Three shaft ends on a track robot need a washer that keeps a part from sliding off. One washer should serve all three. Each shaft has an M12 thread in its end.

1. Drive pinion: 45 mm bore, with the shaft ending 1 mm inside it. The tooth roots lie on a 90 mm circle, and a rack's teeth pass 46 mm from the axis.
2. A 60 mm pin in the eye of a cylinder. The eye has a seal seat whose mouth is 71.6 mm across, and the washer must bear outside it.
3. A 50 mm pin in a rod end whose inner ring is 62 mm across.

On both pins the part must keep its 0.4 mm of end play. Dusty hall, no water. 300 a year.

The three places leave a narrow choice of diameter. It must be more than 71.6 mm to bear on the cylinder's eye outside the seal, and less than 90 mm to stay inside the pinion's tooth roots. I take 76 mm. That gives 2.2 mm of bearing all round on the eye, covers the rod end's ring, and leaves 8 mm to the rack.

The hole is 13.5 mm, the normal clearance for M12. The washer needs no centring, as it only stops movement along the shaft.

It is cut by laser from 6.35 mm S235 plate and has no machined faces. On the pinion it bridges the 45 mm bore and clamps the gear, because the shaft ends 1 mm short. On the pins it sits on the shaft's end, so the play stays.

Tumbling takes off the burrs that would scratch the eye, and zinc keeps off rust.

CAD program (build123d, mm):

```python
"""End washer."""

from build123d import *

CUT = Mode.SUBTRACT
UP = (Align.CENTER, Align.CENTER, Align.MIN)
CLEAR = {3: 3.4, 4: 4.5, 5: 5.5, 6: 6.6, 8: 9, 10: 11, 12: 13.5, 16: 17.5, 20: 22, 24: 25}


def on(plane, points=((0, 0),), lift=0):
    return [plane.location * Pos(u, v, lift) for u, v in points]


def rod(diameter, low, high, plane=Plane.XY, points=((0, 0),), mode=Mode.ADD):
    with Locations(*on(plane, points, low)):
        Cylinder(diameter / 2, high - low, align=UP, mode=mode)


def drill(plane, points, diameter, depth, above=0):
    rod(diameter, -depth, above, plane, points, CUT)


def bore(plane, diameter, depth, above=0):
    drill(plane, [(0, 0)], diameter, depth, above)


def top(height):
    return Plane.XY.offset(height)


WASHER_D, WASHER_T = 76, 6.35

with BuildPart() as washer:
    rod(WASHER_D, 0, WASHER_T)
    bore(top(WASHER_T), CLEAR[12], WASHER_T)

result = washer.part
```
